- Closes the nose of a small camera drone between its two shells. 100,000 a year.
- Datum: x from the centreline, y back from the shells' flat nose plane, z up from the belly.
- Shell outline: flat to x ±16, then slanting back 37.7° to x ±30.5. The opening runs from z 1.3 to the roof's rim, about z 23 in the middle.
- Camera: 19 wide, 11 high, tilting about y 6, z 7.2. Its 3 mm trunnions lie in cheeks open at the top (x ±10.3 to ±11.5, top z 8.75) and must be kept in. This part stops the camera when level and leaves it free to look down.
- Two lamp lenses, 7.2 across, point along y at x ±25.5, z 17.4. An obstacle sensor, 3.6 across, sits at x 0, z 19.8. Both are glued in from behind.
- Two posts for 1.4 mm screws: x ±17.5, y 9, top z 5.5.
- It meets nose-first crashes.

The lenses and the sensor are glued in, so I choose ABS, which takes glue well, moulded with a 1.05 mm wall. Everything is drawn along y. Lamp holes, sensor hole and camera window then all come free without slides.

The face stands 0.15 mm behind the shells' outline, so a small mismatch does not leave a proud edge. The camera window is 20.2 mm wide and open at the bottom, so the camera can swing down. Its upper edge lies at z 12.65, where it meets the camera's top and stops it level.

Two fingers reach 8 mm back over the cheeks and close the bearings, about 0.1 mm above the trunnions. The screw tabs are forked, with 1.5 mm slots open toward the tail; a round hole there would lie across the draw. A raised surround stiffens the wall round the window.

The part in build123d (millimetres):

```python
"""Fascia. The shells' nose plane, y 0 in the brief, lies at y = NOSE_Y (-81.5) here; x and z are as in the brief."""

import math
from functools import cache
from build123d import *

SMALL_WALL = 1.05
DRAFT = math.tan(math.radians(0.6))
TAIL_Y, NOSE_Y, WAIST = 72, -81.5, 24.5
NOSE_CORNER, CHEEK_CORNER = (16, NOSE_Y, 2), (31.5, -69.5, 2)
HIPS = [(17, TAIL_Y, 10), (27, 64.5, 10), (30.5, 54, 12), (30.5, 29, 3), (WAIST, 21, 3)]
SHOULDER_Y = -9
TOP_PLAN = [*HIPS, (WAIST, SHOULDER_Y, 2), (36.5, -22, 12), (37, -48, 60), CHEEK_CORNER, NOSE_CORNER]
FACET = math.atan2(CHEEK_CORNER[1] - NOSE_Y, CHEEK_CORNER[0] - NOSE_CORNER[0])  # the nose's slanted faces
FASCIA_X = 30.5  # where the fascia meets the sides
FASCIA_Y = NOSE_Y + (FASCIA_X - NOSE_CORNER[0]) * math.tan(FACET)
FRONT_SEAM = 11
BELLY_EDGE = 1.3
BROW = 1.6  # grey rim over the fascia
SPINE = [(76, 15, 31.6), (65, 16.4, 34.5), (55, 17.5, 35.8), (40, 18.5, 36.5), (20, 19.5, 37), (0, 20.2, 37.3), (-15, 20.5, 37.1),
         (-30, 20.5, 36.4), (-44, 20.5, 35), (-58, 20.5, 32.5), (-71, 20.5, 28.8), (-85, 20.5, 23.5)]  # y, half width, height
CROWN, BEVEL = 0.8, 0.7  # the roof's camber, and the slope of its side facets
FENDER = [(-7, 23, 30), (-12, 23.5, 35), (-18, 24, 37.4), (-26, 24.5, 38), (-35, 24.7, 37.3), (-45, 24.7, 35.7),
          (-55, 24.5, 33.6), (-65, 24.5, 30.9), (-75, 24.5, 27.6), (-85, 24.5, 23.8)]  # y, and x and z of the crest
FENDER_SECTION = [(-12, -4.5), (-6, -1.2), (0, 0), (5, -1.2), (9.5, -4.4), (13, -9.5), (16, -17)]  # from the crest
SQUEEZE = 0.8
CAMERA_AT = (0, -75.5, 7.2)  # the tilt axis
CAMERA_W = 19
CAMERA_H = 11
TRUNNION_D = 3
TILT_RING = (3, 1)
CHEEK_X, CHEEK_T = CAMERA_W / 2 + SQUEEZE * TILT_RING[1], 1.2
CHEEK_TOP = CAMERA_AT[2] + TRUNNION_D / 2 + 0.05
FASCIA_SET = 0.15  # it stands back from the shells
FASCIA_BACK = FASCIA_SET + SMALL_WALL
FASCIA_SCREW, FASCIA_TAB_Z = (17.5, -72.5), 5.5
LAMP_X = 25.5
LAMP_Z = 17.4
LAMP_D = 7.2
LAMP_Y = NOSE_Y + (LAMP_X - NOSE_CORNER[0]) * math.tan(FACET)
LAMP_RECESS, LAMP_RECESS_AT = (10.6, 8.8, 0.12), (-1.1, 0.4)  # on the slanted face, and its middle from the lamp's
SENSOR_Z, SENSOR_D = 19.8, 3.6


def outline(corners, z, inset=0.0):
    """A closed wire at height z round corners (x, y) or (x, y, radius), drawn in by inset."""
    points = [Vector(c[0], c[1]) for c in corners]
    ring = list(zip(points[-1:] + points[:-1], points, points[1:] + points[:1]))
    hand = math.copysign(1, sum(b.cross(c).Z for _, b, c in ring))
    bends, edges = [], []
    for (a, b, c), corner in zip(ring, corners):
        come, go = (b - a).normalized(), (c - b).normalized()
        turn = math.atan2(come.cross(go).Z, come.dot(go))
        left = Vector(-come.Y - go.Y, come.X + go.X).normalized()
        tip = b + left * (hand * inset / math.cos(turn / 2)) + Vector(0, 0, z)
        radius = max(corner[2] - inset * hand * math.copysign(1, turn), 0.2) if len(corner) > 2 else 0
        run = radius * math.tan(abs(turn) / 2)
        bends.append((tip - come * run, tip + left * math.copysign(radius / math.cos(turn / 2) - radius, turn), tip + go * run))
    for (start, middle, end), following in zip(bends, bends[1:] + bends[:1]):
        if (start - end).length > 1e-6:
            edges.append(Edge.make_three_point_arc(start, middle, end))
        if (end - following[0]).length > 1e-6:
            edges.append(Edge.make_line(end, following[0]))
    return Wire(edges)


def stack(corners, *levels):
    """A solid through an outline at levels (z, inset): drafted walls and bevels."""
    return Solid.make_loft([outline(corners, z, inset) for z, inset in levels], ruled=True)


def both(half):
    return [*half, *((-c[0], *c[1:]) for c in reversed(half))]


def rib(x0, x1, y0, y1, root, tip, draft=DRAFT):
    """A drafted block along z; the sizes hold at its tip."""
    return stack([(x0, y0), (x1, y0), (x1, y1), (x0, y1)], (root, -draft * abs(tip - root)), (tip, 0))


def shifted(origin, points):
    return [(origin[0] + x, origin[1] + y) for x, y in points]


def slope(rows, k):
    before, after = rows[max(k - 1, 0)], rows[min(k + 1, len(rows) - 1)]
    return (after[2] - before[2]) / (after[0] - before[0])


@cache
def spine(inset):
    """The cambered roof and its side facets, from tail to nose."""
    sections = []
    for k, (y, half, top) in enumerate(SPINE):
        top, half = top - inset * math.hypot(1, slope(SPINE, k)), half - inset * 0.3
        edge, low = top - CROWN, top - CROWN - BEVEL * (42 - half)
        sides = Wire.make_polygon([(half, y, edge), (42, y, low), (42, y, -5), (-42, y, -5), (-42, y, low), (-half, y, edge)], close=False)
        sections.append(Wire([Edge.make_three_point_arc((-half, y, edge), (0, y, top), (half, y, edge)), *sides.edges()]))
    return Solid.make_loft(sections)


@cache
def roof(inset):
    """The spine with both fenders: all that lies under the top surface, less inset."""
    sections = []
    for k, (y, crest, top) in enumerate(FENDER):
        points = []
        for i, (dx, dz) in enumerate(FENDER_SECTION):
            before, after = FENDER_SECTION[max(i - 1, 0)], FENDER_SECTION[min(i + 1, len(FENDER_SECTION) - 1)]
            normal = Vector(before[1] - after[1], 0, after[0] - before[0]).normalized()
            points.append(Vector(crest + dx, y, top + dz) - normal * inset * math.hypot(1, slope(FENDER, k) * normal.Z))
        under = Wire.make_polygon([points[-1], (39, y, 5), (12, y, 5), points[0]], close=False)
        sections.append(Wire([Edge.make_spline(points, parameters=list(range(len(points)))), *under.edges()]))
    fender = Solid.make_loft(sections)
    return spine(inset).fuse(fender, fender.mirror(Plane.YZ))


def nose_room(low, inset=0.0):
    """What the fascia takes of the nose. Its ends are square to the slanted faces, and have the shells' draft."""
    inner, outer = ((FASCIA_X - depth * math.sin(FACET), FASCIA_Y + depth * math.cos(FACET)) for depth in (2.5, -2))
    return stack(both([inner, outer, (outer[0], NOSE_Y - 3)]), *((z, inset + DRAFT * abs(z - FRONT_SEAM)) for z in (low, FRONT_SEAM, 45)))


def nose_form(inset, z0=0, z1=35):
    return stack(both(TOP_PLAN), (z0, inset + FASCIA_SET), (z1, inset + FASCIA_SET))


def along_y(x, y, z):
    """A plane at that point whose normal points to the tail; its y points down."""
    return Plane((x, y, z), x_dir=(1, 0, 0), z_dir=(0, 1, 0))


@cache
def make_fascia():
    inner = NOSE_Y + FASCIA_BACK
    window_top = CAMERA_AT[2] + CAMERA_H / 2 - 0.05
    with BuildPart() as fascia:
        add(nose_form(0) & nose_room(BELLY_EDGE, 0.05) & roof(BROW + 0.05))
        add(nose_form(SMALL_WALL), mode=Mode.SUBTRACT)
        # Fingers that close the camera's bearings, and forked tabs for two screws
        for side in (1, -1):
            x, y = side * FASCIA_SCREW[0], FASCIA_SCREW[1]
            finger = along_y(side * (CHEEK_X + CHEEK_T / 2), inner, CHEEK_TOP + 1.1) * rib(-CHEEK_T / 2, CHEEK_T / 2, -1, 1, -0.2, 8)
            tab = along_y(x, inner, FASCIA_TAB_Z + 0.55) * rib(-3, 3, -0.5, 0.5, -0.2, y + 2.2 - inner)
            slot = stack([(x - 0.75, y - 0.75, 0.75), (x + 0.75, y - 0.75, 0.75), (x + 0.75, y + 4), (x - 0.75, y + 4)], (0, 0), (10, 0))
            add([finger, (tab & nose_form(0.5)) - slot])
        # Raised surrounds of the camera and the obstacle sensor
        with BuildSketch(Plane.XZ.offset(-NOSE_Y - 0.3)):
            with Locations((0, BELLY_EDGE)):
                Rectangle(30, 13.5, align=(Align.CENTER, Align.MIN))
            with Locations((0, SENSOR_Z - 0.4)):
                RectangleRounded(5.6, 5.6, 1.6)
        extrude(amount=0.6)
        with BuildSketch(Plane.XZ.offset(-NOSE_Y)):
            with Locations((0, window_top + 1.5)):
                RectangleRounded(2 * CHEEK_X + 2, window_top + 1.3 - BELLY_EDGE, 2.6, align=(Align.CENTER, Align.MAX))
        extrude(amount=1)
        # Each headlight lies in a shallow socket
        wide, high, deep = LAMP_RECESS
        rim = shifted(LAMP_RECESS_AT, [(x * wide / 2, y * high / 2) for x, y in ((-1, -1), (1, -1), (1, 1), (-1, 1))])
        socket = Pos(LAMP_X, LAMP_Y, LAMP_Z) * Rot(0, 0, math.degrees(FACET)) * Rot(90, 0, 0) * stack([(*at, 4) for at in rim], (-FASCIA_SET - deep, 0), (0, -0.3))
        add([socket, socket.mirror(Plane.YZ)], mode=Mode.SUBTRACT)
        with BuildSketch(Plane.XZ.offset(-NOSE_Y - FASCIA_BACK - 0.05)):
            with Locations((0, window_top)):
                RectangleRounded(2 * CHEEK_X - 0.4, 20, 1.5, align=(Align.CENTER, Align.MAX))
            with Locations((0, SENSOR_Z)):
                Circle(SENSOR_D / 2 + 0.1)
        extrude(amount=3, mode=Mode.SUBTRACT)
        with BuildSketch(Plane.XZ.offset(-FASCIA_Y - 2)):
            with Locations(*both([(LAMP_X, LAMP_Z)])):
                Circle(LAMP_D / 2 + 0.1)
        extrude(amount=15, mode=Mode.SUBTRACT)
    return fascia.part


result = make_fascia()
```
